- Closes the round tail of a robot wrist housing, Ø70 outside, over a drive board whose plugs a technician must reach.
- Datum: the seam face of the housing; plus is outward.
- The housing has a rim of Ø66.2, standing 3.8 mm above the seam. Its bore is Ø61.8 down to −0.3 mm, then Ø60.9 to −2.5 mm, then wider again to −7.5 mm.
- A foam ring, Ø61.8 to Ø65 and 1.5 mm thick, lies on top of the rim and should be squeezed by a third.
- The board below is Ø56, and its plugs end about 3 mm under the seam.
- Steam, detergent, knocks from pans. Opened with a flat blade, without loose fasteners.
- 1,200 a year.

At 1,200 a year a mould pays, and PC-ABS is tough enough for knocks and springy enough for snap hooks. The cap is a shallow dome, 8.5 mm high with a 1.8 mm wall, and runs over the rim with 0.1 mm of play at the seam. A land inside stops 1 mm above the rim, which squeezes the 1.5 mm foam by a third while the cap is pressed down on the seam.

Four hooks, 6 mm wide, reach down inside the rim and catch under the ledge. They bend 0.35 mm going in. Over 7.8 mm of free length and 1.45 mm of thickness that is about 1.5 × 1.45 × 0.35 / 7.8² = 1.3% strain.

The backs of all four hooks slope at 45°. A blade in the 6 × 1 mm notch frees the two beside it first, and the far two follow as the cap tilts. With square backs the far two would not: they lie 0.35 mm under the ledge, the skirt can shift only 0.1 mm on the rim, and no blade reaches them, so prying on would tear their barbs or crack the cap. The slopes still hold the cap down: bending a hook out takes about 2300 × 6 × 1.45³ × 0.35 / (4 × 7.8³) = 8 N, and at 45° the pull is as much again before friction, so some 31 N for all four. The foam pushes with about 16 N, at 0.05 N/mm² on 319 mm². Under that push the slopes give a little: before friction the cap rises by 16 / (31 / 0.35 + 16 / 0.5) = 0.13 mm, and the foam stays squeezed by 0.37 mm, a quarter and not the third asked for. Before the mould is cut, the land must come down by 0.15 mm; then about 0.48 mm stays, close to a third. Above the seam the arms are as thick as their barbs, so the mould's core can draw.

The part in FreeCAD (millimetres):

```python
"""Wrist cap."""

import math
import FreeCAD as App
import Part
from FreeCAD import Vector

FOAM_SQUEEZE = 1 / 3
WRIST_END_D = 70
CAP_WALL, CAP_PLAY = 1.8, 0.1
HOOKS, HOOK_W, HOOK_T, BARB, BARB_H, BARB_LEAD = 4, 6, 1, 0.35, 0.5, 1.6  # the hooks and their barbs
PRY_W, PRY_H, PRY_ANGLE = 6, 1, 135  # a notch between two hooks takes the blade that lifts a cover
CAP_FOAM = 1.5
RIM_H, RIM_WALL = 3.8, 2.2  # the rim that centres a cap
CATCH_Z = -2.5
WRIST_CAP_H, WRIST_CAP_EDGE, WRIST_CAP_CROWN = 7, 3.5, 1.5

ORIGIN, AXIS_Z = Vector(0, 0, 0), Vector(0, 0, 1)


def half_section(*corners):
    """Half section of a round piece from corners (diameter, z)."""
    points = [Vector(d / 2, 0, z) for d, z in corners]
    return Part.Face(Part.makePolygon(points + points[:1]))


def rim_d(d):
    """Outside of the rim under a cap of diameter d."""
    return d - 2 * (CAP_WALL + CAP_PLAY)


def rim_bore(d):
    return rim_d(d) - 2 * RIM_WALL


def catch_bore(d):
    return rim_bore(d) - 2 * (BARB + CAP_PLAY)


def hooks(bore, catch, crown, shank):
    """Four free arms that hang from a cover's crown and catch behind a bore. Their backs slope at 45 degrees, so that
    all of them let go under a blade. Above the height shank an arm is as thick as its barb, so that the mould's core draws."""
    neck, tip, foot = bore - 2 * CAP_PLAY, bore + 2 * BARB, catch - BARB_H - BARB_LEAD
    inner, draft = neck - 2 * HOOK_T, 2 * math.tan(math.radians(0.6))
    root = ((neck, shank), (tip, shank), (tip + draft * (crown - shank), crown))
    back = ((tip, catch - BARB), (neck, catch + CAP_PLAY))
    ring = half_section((inner - draft * (crown - catch), crown), (inner + draft * (catch - foot), foot), (neck, foot), (tip, catch - BARB_H), *back, *root).revolve(ORIGIN, AXIS_Z, 360)

    # each arm narrows towards its foot
    top, bottom = crown + 1, foot - 1
    wide = HOOK_W / 2
    narrow = wide - (top - bottom) * math.tan(math.radians(0.6))
    outline = Part.makePolygon([
        Vector(0, -narrow, bottom),
        Vector(0, narrow, bottom),
        Vector(0, wide, top),
        Vector(0, -wide, top),
        Vector(0, -narrow, bottom),
    ])
    hook = ring.common(Part.Face(outline).extrude(Vector(-bore, 0, 0)))
    return [hook.rotated(ORIGIN, AXIS_Z, 360 * k / HOOKS) for k in range(HOOKS)]


def cap_fittings(d, crown):
    """Inside a cap: its hooks, and the land that squeezes the gasket on the rim."""
    inner, land = d - 2 * CAP_WALL, RIM_H + CAP_FOAM * (1 - FOAM_SQUEEZE)
    ring = half_section((rim_bore(d) - 0.4, land), (inner, land), (inner, land + 1), (rim_bore(d) - 0.8, crown))
    return hooks(catch_bore(d), CATCH_Z, crown, shank=0) + [ring.revolve(ORIGIN, AXIS_Z, 360)]


def cap_notch(d):
    notch = Part.makeBox(2 * CAP_WALL, PRY_W, PRY_H, Vector((rim_d(d) - 1) / 2, -PRY_W / 2, 0))
    return notch.rotated(ORIGIN, AXIS_Z, PRY_ANGLE)


r, edge, side = WRIST_END_D / 2, WRIST_CAP_EDGE, WRIST_CAP_H - WRIST_CAP_EDGE
top = WRIST_CAP_H + WRIST_CAP_CROWN

arcs = []
for inset in (0, CAP_WALL):
    # the rounded edge, an arc of 85 degrees
    radius = edge - inset
    start, middle, end = [
        Vector(r - 0.06 - edge + radius * math.cos(math.radians(a)), 0, side + radius * math.sin(math.radians(a)))
        for a in (0, 42.5, 85)
    ]
    corner = Part.Arc(start, middle, end).toShape()

    # the crown, a dome that is level at the axis
    apex = Vector(0, 0, top - inset)
    drop = apex.z - end.z
    dome_r = (end.x ** 2 + drop ** 2) / (2 * drop)
    half = math.asin(end.x / dome_r) / 2
    middle = Vector(dome_r * math.sin(half), 0, apex.z - dome_r * (1 - math.cos(half)))
    dome = Part.Arc(end, middle, apex).toShape()
    arcs.append((corner, dome))

(outer_corner, outer_dome), (inner_corner, inner_dome) = arcs
skirt = [
    Part.makeLine(Vector(r - 0.06, 0, side), Vector(r, 0, 0)),
    Part.makeLine(Vector(r, 0, 0), Vector(r - CAP_WALL, 0, 0)),
    Part.makeLine(Vector(r - CAP_WALL, 0, 0), Vector(r - 0.06 - CAP_WALL, 0, side)),
]
middle_line = Part.makeLine(Vector(0, 0, top - CAP_WALL), Vector(0, 0, top))

profile = Part.Face(Part.Wire(skirt + [inner_corner, inner_dome, middle_line, outer_dome, outer_corner]))
cap = profile.revolve(ORIGIN, AXIS_Z, 360)
cap = cap.fuse(cap_fittings(WRIST_END_D, WRIST_CAP_H - 1)).removeSplitter()
cap = cap.cut(cap_notch(WRIST_END_D)).removeSplitter()

result = cap
Part.show(result)
```
